An adapter plate has to sit concentric on a robot's flange, and a separate piece does the centring.

- The flange has a recess 50 H7, at least 6 mm deep.
- The plate is 11 mm thick and has a plain 44 mm hole through it, with a 0.5 mm lead-in on the flange side. The piece is pressed in from that side and must stop at a definite depth.
- It must not come out above the plate, where a block covers the hole.
- Six screws clamp plate to flange and carry the working loads; this piece only locates, but it has to survive repeated fitting by hand.
- The surroundings are a dry workshop.
- 300 are needed a year.

Everything here is round and concentric, so it is turned from C45 bar. Shank, shoulder, spigot and bore are cut in one chucking, which keeps the two fits true to each other. Blackening is enough for a piece that is shut in when fitted.

The spigot is 49.98 mm across and stands 5 mm out, so it enters the 50 H7 recess without touching its floor. The shank is 44.05 mm, 0.05 over its hole, and 8 mm long, which leaves it 3 mm below the plate's far side. Between the two diameters is a shoulder almost 3 mm wide; it meets the plate and sets the depth when the ring is pressed home. The bore of 36 mm leaves a wall of 4 mm at the shank. Chamfers of 0.5 mm lead both ends in.

The part in CadQuery (millimetres):

```python
"""Centring ring. The spigot 50 h7 for the recess of a flange ISO 9409-1-80-6-M8; its shoulder, at z = 0, lies on the base plate."""

import cadquery as cq

edge = 0.5  # edges and lead-ins, 45 degrees
flange_recess_d = 50
spigot_height = 5
spigot_play = 0.02
ring_seat_d, ring_press, ring_shank, ring_bore = 44, 0.05, 8, 36

spigot_r, shank_r, bore_r = (flange_recess_d - spigot_play) / 2, (ring_seat_d + ring_press) / 2, ring_bore / 2
ring = (
    cq.Workplane("XZ")
    .polyline([(bore_r, -spigot_height), (spigot_r - edge, -spigot_height), (spigot_r, -spigot_height + edge), (spigot_r, 0),
               (shank_r, 0), (shank_r, ring_shank - edge), (shank_r - edge, ring_shank), (bore_r, ring_shank)])
    .close()
    .revolve(360, (0, 0, 0), (0, 1, 0))
)

result = ring
```
